When a child leans on a robot's head, the head nods until something stops it. This is that something.

Datum: the head's middle plane.
- It passes through both cheeks of a steel yoke, from 44 to 47 mm on either side, in 6.3 mm holes.
- On each side an arm of the head has an open fork, from 55.5 to 57.5, whose prongs come up against this part at the ends of travel.
- Load: 420 N in all, across the part, normally shared by the two forks. One fork may meet it first and take it all.
- It must not wander sideways out of a fork, and must go in from one side after the yoke is bent. The space between the cheeks is open from behind.
- Indoors, for years, without rust.
- 2,000 a year.

A plain round rod fits the holes and meets both forks, and drawn 6 mm bar needs no turning along its length. It is cut to 120 mm, which passes each fork by 2.5, and the ends get a 0.4 chamfer to find the holes.

Something must hold it endways. A head on one end would need thicker bar, so two E-clips do it, just inside the cheeks, in grooves 5 mm across and 0.8 wide. The rod slides in from the side and the clips go on from behind.

The grooves are the weakest sections. With 210 N on each fork, 11 mm from the cheek's middle, the bending is 2,310 N mm, and a 5 mm section sees 188 MPa. If one fork takes all 420 N it is about 370 MPa. Drawn 11SMnPb30 of this size yields above 400, so it still holds, but with little to spare. The steel is zinc-plated against rust.

The part in CadQuery (millimetres):

```python
"""Tilt stop. Lies in both cheeks and in the forks of both arms, and takes a hand's push on the head."""

import cadquery as cq

CHEEK_X = 44
STOP_D = 6
STOP_END = 60
STOP_CHAMFER = 0.4
E_CLIP_X, E_CLIP_D, E_CLIP_T, E_GROOVE_W = CHEEK_X - 1, 5, 0.7, 0.8  # DIN 6799, 5

r, groove = STOP_D / 2, (E_CLIP_X + E_CLIP_T - E_GROOVE_W, E_CLIP_X + E_CLIP_T)
half = [
    (groove[0], r),
    (groove[0], E_CLIP_D / 2),
    (groove[1], E_CLIP_D / 2),
    (groove[1], r),
    (STOP_END - STOP_CHAMFER, r),
    (STOP_END, r - STOP_CHAMFER),
    (STOP_END, 0),
]

result = (
    cq.Workplane("XZ")
    .polyline([(radius, -z) for z, radius in half[::-1]] + [(radius, z) for z, radius in half])
    .close()
    .revolve(360, (0, 0, 0), (0, 1, 0))
)
```
